Six of these per instrument, 150 a year, each form the air cylinder for a 2 mm steel piston and the mount for a disposable pipette tip. It hangs in a seat 5.6 mm across and 6 mm deep, at 6.75 mm pitch, held up by a plate under the seat with a 4.8 mm hole; measured down from the seat's ceiling, the piston's end moves between 2.6 and 22.6 mm, the tip's rim comes at 28.5, and the tip's 4.2 mm socket narrows in a cone from 4.2 at 32.75 to 2.9 at 34.4. Both joints must be airtight, the tip should go on with about 8 N and come off with 5, a stalled drive may push with 42 N, and the holding plate and any seal must be able to pass over the lower end.

Bore, seals and tip mount must share one axis, so I turn the whole thing in one piece from acetal, which machines cleanly and won't score the piston.

A head 5.55 x 6 mm fills the seat and rests on the plate below. In its mouth a gland 3.6 mm wide and 1.3 deep takes an O-ring 2 x 1; the 0.8 mm gap squeezes it by 20%. The piston never leaves it, as its end stays at least 2.6 mm down. Below, the bore is 2.4 mm and 24 deep, so the piston touches only the seal, and a 1.2 mm nozzle runs on to the end.

From 7.5 to 2 mm above the end it is 4 mm across, with a groove for an O-ring 2.5 x 1, squeezed 15% in the socket. At 4.5 mm that ring is flush with the 4.48 mm shank and clears the plate's hole by 0.15. The coned nose sets the tip's depth.

The groove is the weakest section: 42 N over 3.8 mm² is 11 MPa.

The model, in build123d:

```python
"""Barrel. Cylinder and tip cone in one, with the piston's seal in its mouth and the tip's in a groove; it hangs from z = 0."""

from build123d import *

UP = (0, 0, 1)
SIDES = (-1, 1)  # below and above a middle
HANG = (Align.CENTER, Align.CENTER, Align.MAX)
BARREL_D, BARREL_L, BARREL_HEAD, BARREL_BORE, NOZZLE_D = 4.48, 35, (5.55, 6), (2.4, 24), 1.2
BARREL_NOSE, BARREL_CONE = (2.4, 2), (4, 7.5)  # the end that goes into the tip is thinner, so that its O-ring stands no prouder than the shank
CONE_GROOVE, CONE_SEAL_H = (2.5, 1.3), 3.2  # for an O-ring 2.5 x 1, so high above the barrel's end
GLAND = (3.6, 1.3)  # for an O-ring 2 x 1


def seats(points, out):
    """A place at each point of a face, with +z out of that face."""
    return [Location(Plane(origin=point, z_dir=out)) for point in points]


def bore(points, out, d, depth, lead=0):
    with Locations(*seats(points, out)):
        Cylinder(d / 2, depth, align=HANG, mode=Mode.SUBTRACT)
        if lead:
            Cone(d / 2, d / 2 + lead, lead, align=HANG, mode=Mode.SUBTRACT)


def outline(*corners):
    """A polygon through (x, y) or (x, y, corner radius)."""
    with BuildSketch() as sketch:
        Polygon(*[corner[:2] for corner in corners], align=None)
        for x, y, *radius in corners:
            if radius and radius[0]:
                fillet(sketch.vertices().sort_by_distance((x, y, 0))[0], radius[0])
    return sketch.sketch


def turned(*profile):
    """A body of revolution about z through (radius, z)."""
    with BuildPart() as body:
        with BuildSketch(Plane.XZ):
            add(outline(*profile))
        revolve(axis=Axis.Z)
    return body.part


def pair(pitch, middle=0):
    return [middle + side * pitch / 2 for side in SIDES]


def ring(inside, outside, z0, z1):
    return turned((inside / 2, z0), (outside / 2, z0), (outside / 2, z1), (inside / 2, z1))


(d, h), r, (nose_d, nose_l), (cone_d, cone_l), (root, groove_w) = BARREL_HEAD, BARREL_D / 2, BARREL_NOSE, BARREL_CONE, CONE_GROOVE
with BuildPart() as barrel:
    add(turned((0, 0), (d / 2, 0), (d / 2, -h), (r, -h), (r, cone_l + 1 - BARREL_L), (cone_d / 2, cone_l - BARREL_L), (cone_d / 2, nose_l - BARREL_L),
               (nose_d / 2, -BARREL_L), (0, -BARREL_L)))
    add(ring(root, d, *pair(groove_w, CONE_SEAL_H - BARREL_L)), mode=Mode.SUBTRACT)
    bore([(0, 0, 0)], UP, NOZZLE_D, BARREL_L)
    bore([(0, 0, 0)], UP, *BARREL_BORE)
    bore([(0, 0, 0)], UP, *GLAND)

result = barrel.part
```
